Ahead of a yard tractor's left rear wheel, the skirt tucks inward and leaves a three-cornered gap beside the wheel's lip, which this removable panel has to cover. From the wheel's centre, the lip is a strip of 552.5 mm outer radius centred 45 up, running straight down below that height; the skirt's edge stands 863 ahead at 282 down and 853 ahead at 70 down, then slants up to 528 ahead at 226 up, just short of the lip, and its face lies up to 38 further in than the panel. Two M6 threads lie 670 and 810 ahead, 220 down, on a tab whose outer face is 1,175 from the vehicle's centre line; there is spray and an occasional push by hand, and 40 are needed a year.

The cover is one blank of 3 mm aluminium 5052-H32, laser-cut and bent. It is light to take off, bends without cracking at an inside radius of 3, and resists salt.

Its face is flat and lies on the tab. Toward the wheel it is cut to a radius of 555 about the lip's own centre, so 2.5 mm stays free all along. Toward the skirt it has two flanges, one for the upright part of the edge and one for the slant. They turn inward by 90° and are 42 deep, which reaches past the skirt's tucked face and hides the step. About 4 mm stays open to the upright part of the skirt's edge; along the slant it is 3, narrowing to 2 at the peak. The screws' play of 0.3 each way can tilt the peak almost 2 toward the skirt, so the panel is set to even gaps before they are tightened; then neither panel rubs.

Two 6.6 mm holes, 140 apart, match the tab. They sit low, and the panel's peak stands 435 mm above them, held only by the stiffness that the flanges give. A hard push up there will flex it; in return it comes off with two screws.

The part in build123d (millimetres):

```python
"""Rear filler left. x to the vehicle's right, y forward, z up; the origin is on the floor midway between the axles,
so the wheel's centre lies at y = -2150, z = 500."""

import math
from functools import cache
from build123d import *

WHEELBASE = 4300
AXLE_Y = WHEELBASE / 2
SHELL_T = 2.5
PANEL_T = 3
DECK_Z = 1005
SILL_Z = 218
LIP_R = 550
LIP_Z = 560
REAR_LIP_Z = 545
LIP_CUT = LIP_R + SHELL_T + 0.5
SKIRT = [(1062, DECK_Z), (1115, DECK_Z), (1172, 835), (1137, 430), (1157, SILL_Z), (1085, SILL_Z)]  # x, z from top to bottom
FILLER_X, FILLER_DEPTH = 1175, 42
REAR_FILLER = [(-1645, 740), (-1304, 428), (-1294, SILL_Z)]  # y, z along its folded edges
TAB_PITCH = 140
TAB_Y = (-1410, 1300)
TAB_Z = (795, 280)
CLEAR = {5: 5.5, 6: 6.6, 8: 9, 10: 11, 12: 13.5, 14: 15.5, 16: 17.5, 20: 21}
X = Vector(1, 0, 0)
Y = Vector(0, 1, 0)
SIDES = (1, -1)


def spot(point, way, across=None):
    """A place whose z points the given way."""
    return Plane(Vector(point), x_dir=across, z_dir=way).location


def pair(pitch, z=0):
    return [Pos(x * pitch / 2, 0, z) for x in SIDES]


def on(frames, places):
    return [frame * place for frame in frames for place in places]


def holes(places, d, depth=None):
    with Locations(*places):
        Hole(d / 2, depth)


class Via(tuple):
    """A point of a facet's outline through which an arc runs."""


def normal_of(facet):
    corners = [Vector(tuple(p)) for p in facet]
    return sum((a.cross(b) for a, b in zip(corners, corners[1:] + corners[:1])), Vector()).normalized()


def sides_of(facet):
    return list(zip(facet, facet[1:] + facet[:1]))


def fold(facets, t, r, skin=(), crease=None, inward=None):
    """Sheet metal. Facets run anticlockwise seen from the side that the sheet lies on; each is bent from an earlier one along the edge
    that they share. Its other shared edges are weld seams: they meet at the inner corner, and stand back where the sheets would cross.
    Bends under 30 degrees take the radius crease, and those toward the sheet's own side the radius inward, if these are given."""
    def angle(facet, other, side):
        n, m = normal_of(facet), normal_of(other)
        return math.atan2(n.cross(m).dot((Vector(side[1]) - Vector(side[0])).normalized()), n.dot(m))

    radius = lambda a: crease if crease and abs(a) < math.radians(30) else inward if inward and a < 0 else r
    bends = [next((j, i, side[::-1]) for j in range(i) for side in sides_of(facets[i]) if side[::-1] in sides_of(facets[j])) for i in range(1, len(facets))]
    bent = {s for *_, side in bends for s in (side, side[::-1])}
    trimmed = {}
    for facet in facets:
        normal, lines = normal_of(facet), []
        for side in sides_of(facet):
            other = next((f for f in (*facets, *skin) if side[::-1] in sides_of(f)), None)
            a = angle(facet, other, side) if other else 0
            if side in bent:
                back = (radius(a) + t * (a < 0)) * math.tan(abs(a) / 2)
            else:
                back = 0.3 * (other in facets) + t * math.tan(max(-a, 0) / 2)
            way = (Vector(tuple(side[1])) - Vector(tuple(side[0]))).normalized()
            lines.append((normal.cross(way), back))
        corners = []
        for p, (m, u), (n, v) in zip(facet, lines[-1:] + lines[:-1], lines):
            c = m.dot(n)
            corners.append(Vector(tuple(p)) + (m * max(u, v) if c > 0.9999 else (m * (u - c * v) + n * (v - c * u)) / (1 - c * c)))
        trimmed.update(zip(sides_of(facet), sides_of(corners)))
        plane = Plane(corners[0], z_dir=normal)
        flat = [plane.to_local_coords(c) for c in corners]
        flat = [(c.X, c.Y) for c in flat + flat[:1]]
        with BuildSketch(plane) as face:
            with BuildLine():
                for k, p in enumerate(facet):
                    if isinstance(p, Via):
                        ThreePointArc(*flat[k - 1:k + 2])
                    elif not isinstance(facet[(k + 1) % len(facet)], Via):
                        Line(*flat[k:k + 2])
            make_face()
        extrude(face.sketch, t)
    for j, i, side in bends:
        a, normal, way = angle(facets[j], facets[i], side), normal_of(facets[j]), (Vector(side[1]) - Vector(side[0])).normalized()
        start = trimmed[side][0]
        spans = [sorted((p - start).dot(way) for p in trimmed[s]) for s in (side, side[::-1])]
        ends = [(Vector(p) - start).dot(way) for p in side]
        relief = [t * sum(p in s for s in bent) / 4 if sum(p in s for s in bent) > 2 else 0 for p in side]  # where two bends meet
        low, high = max(spans[0][0], spans[1][0], ends[0]) + relief[0], min(spans[0][1], spans[1][1], ends[1]) - relief[1]
        with BuildSketch(Plane(start + way * low, x_dir=way, z_dir=way.cross(normal))) as section:
            Rectangle(high - low, t, align=(Align.MIN, Align.MIN))
        revolve(section.sketch, Axis(start - normal * (radius(a) if a > 0 else -radius(a) - t), way if a > 0 else -way), abs(math.degrees(a)))


def at_height(a, b, z):
    """The point of the line through a and b whose last coordinate is z."""
    return tuple(p + (q - p) * (z - a[-1]) / (b[-1] - a[-1]) for p, q in zip(a, b))


def lip_y(z, more=0, centre=LIP_Z):
    """How far from the axle the panels meet the lip at that height."""
    return math.sqrt((LIP_CUT + more) ** 2 - max(z - centre, 0) ** 2)


def skirt_point(y, z):
    k = 1 if z > SKIRT[2][1] else 2 if z > SKIRT[3][1] else 3
    return (at_height(SKIRT[k], SKIRT[k + 1], z)[0], y, z)


def on_skirt(side, y, z):
    """A place on the inside of the skirt's tucked face."""
    (x0, z0), (x1, z1) = SKIRT[2:4]
    return spot((side * skirt_point(y, z)[0], y, z), (side * (z0 - z1), 0, x1 - x0), Y)


REAR_TABS = [at for s in SIDES for at in (on_skirt(s, TAB_Y[0], TAB_Z[0]), spot((s * FILLER_X, TAB_Y[0], TAB_Z[1]), s * X, Y))]  # skirt and filler, right and left


def filler_flange(a, b):
    return [b, a, (a[0] - FILLER_DEPTH, *a[1:]), (b[0] - FILLER_DEPTH, *b[1:])]


@cache
def make_rear_filler_right():
    top, knee, foot = [(FILLER_X, *p) for p in REAR_FILLER]
    lip_at = lambda z: (FILLER_X, lip_y(z, 2, REAR_LIP_Z) - AXLE_Y, z)
    peak = (FILLER_X, *at_height(*REAR_FILLER[:2], REAR_FILLER[0][1] - 25))
    with BuildPart() as part:
        fold([[foot, knee, peak, lip_at(peak[2] - 4), Via(lip_at(630)), lip_at(REAR_LIP_Z), lip_at(SILL_Z)], filler_flange(foot, knee), filler_flange(knee, peak)], PANEL_T, PANEL_T)
        holes(on(REAR_TABS[1:2], pair(TAB_PITCH)), CLEAR[6], 5)
    return part.part


@cache
def make_rear_filler_left():
    with BuildPart() as part:
        add(mirror(make_rear_filler_right(), Plane.YZ, mode=Mode.PRIVATE))
    return part.part


result = make_rear_filler_left()
```
